Between a wall clock's gear plate and its glass stands a ring that sets their distance and shows the twelve hours as a dark border. With z from the wall and radii from the hands' axis, the plate's face is at z = 32 and has a centring rib of 142.3 mm radius and a key 4 mm wide and 2.5 mm high at 12 o'clock; the 284 × 2 mm glass has its back at z = 58.5 and is pressed forward by six foam pads, 12 × 3 × 3 mm, squeezed by 30%, against a bezel lip that hides everything beyond radius 138. The works fill radius 138 up to z = 44.1, the minute hand sweeps radius 104 at z = 49.7, the case leaves 155 mm of radius outside, and rooms range from 5 to 40 °C; the yearly need is 30,000.

A moulding in black ABS can be spacer, border and hour marks at once. The marks are V-shaped grooves 1.2 mm deep: twelve ticks from radius 120 to 130.5, and a segmented track between 123.3 and 128. No printing is needed.

The skirt is a slight cone, 145.1 mm in radius at the foot, so it leaves the mould and stays outside the works. Its foot has 0.8 mm around the centring rib, because a ring this wide scatters in moulding. A 4.4 mm notch takes the key.

The glass seat has a radius of 142.8 mm, again 0.8 mm of room; cooling by 15 °C shrinks the ABS by about 0.3 mm across. Pad pockets end 2.1 mm behind the glass, which gives the 30% squeeze, and lie hidden at radius 140. The rim stops 0.2 mm short of the bezel lip.

The part in FreeCAD (millimetres):

```python
"""Dial ring. Spaces the glass from the gear plate, and carries the black border with the hour marks."""

import FreeCAD as App
import Part
from FreeCAD import Vector

OPENING_R = 138
GLASS_D, GLASS_T, GLASS_BACK = 284, 2, 58.5
GLASS_FRONT = GLASS_BACK + GLASS_T
DIAL_IN, DIAL_OUT, DIAL_T = 119, 144.6, 2.5
CUSHIONS, CUSHION_L, CUSHION_W, CUSHION_T = 6, 12, 3, 3  # foam pads that press the glass to the bezel
DIAL_FRONT, CUSHION_SEAT, CUSHION_R = GLASS_BACK - 0.7, GLASS_BACK - 0.7 * CUSHION_T, OPENING_R + 2  # the pads are squeezed by 30%
TICK_IN, TICK_OUT, TICK_NARROW, TICK_WIDE = 120, 130.5, 2.8, 5
TRACK_IN, TRACK_OUT, MARK_DEEP = 123.3, 128, 1.2
KEY_W, KEY_H = 4, 2.5  # the gear plate's key, which keeps 12 o'clock at the top
PLATE_FRONT = 32


def turned(*outline):
    """A round body from its (r, z) outline."""
    points = [Vector(r, 0, z) for r, z in outline]
    face = Part.Face(Part.makePolygon(points + points[:1]))
    return face.revolve(Vector(0, 0, 0), Vector(0, 0, 1), 360)


def tick_outline(x, width):
    """The V section of an hour mark."""
    left = Vector(x, -width / 2, DIAL_FRONT)
    return Part.makePolygon([left, Vector(x, 0, DIAL_FRONT - MARK_DEEP), Vector(x, width / 2, DIAL_FRONT), left])


def around(shape, count, first=0):
    """Copies of a shape, evenly spaced around the Z axis."""
    return [shape.rotated(Vector(0, 0, 0), Vector(0, 0, 1), first + i * 360 / count) for i in range(count)]


foot, top, seat = DIAL_OUT + 0.5, GLASS_FRONT - 0.2, GLASS_D / 2 + 0.8
ring = turned((DIAL_IN, DIAL_FRONT), (seat, DIAL_FRONT), (seat + 0.1, top), (DIAL_OUT, top), (foot, PLATE_FRONT),
              (foot - 2, PLATE_FRONT), (DIAL_OUT - 2, DIAL_FRONT - DIAL_T), (DIAL_IN + 0.1, DIAL_FRONT - DIAL_T))
corner = [e for e in ring.Edges if isinstance(e.Curve, Part.Circle) and abs(e.Curve.Radius - (DIAL_OUT - 2)) < 0.01]
ring = ring.makeFillet(1, corner)  # inner corner behind the dial

# the marks are moulded into the ring instead of printed on the glass
track = turned((TRACK_IN, DIAL_FRONT), (TRACK_OUT, DIAL_FRONT), ((TRACK_IN + TRACK_OUT) / 2, DIAL_FRONT - MARK_DEEP))
for gap, first in ((TICK_WIDE + 3.5, 0), (1.2, 15)):
    track = track.cut(around(Part.makeBox(20, gap, 4, Vector(TRACK_IN - 10, -gap / 2, DIAL_FRONT - 2)), 12, first))
tick = Part.makeLoft([tick_outline(TICK_IN, TICK_NARROW), tick_outline(TICK_OUT, TICK_WIDE)], True, True)
ring = ring.cut([track] + around(tick, 12))

# seats of the foam pads
seat_w, seat_l = CUSHION_W + 0.8, CUSHION_L + 1
cushion_seat = Part.makeBox(seat_w, seat_l, DIAL_FRONT - CUSHION_SEAT,
                            Vector(CUSHION_R - seat_w / 2, -seat_l / 2, CUSHION_SEAT))
upright = [e for e in cushion_seat.Edges if abs(e.tangentAt(e.FirstParameter).z) > 0.9]
cushion_seat = cushion_seat.makeFillet(0.4, upright)
ring = ring.cut(around(cushion_seat, CUSHIONS))

key_w, key_h = KEY_W + 0.4, 2 * KEY_H + 0.6
key = Part.makeBox(key_w, 8, key_h, Vector(-key_w / 2, DIAL_OUT - 4, PLATE_FRONT - key_h / 2))
result = ring.cut(key).removeSplitter()
Part.show(result)
```
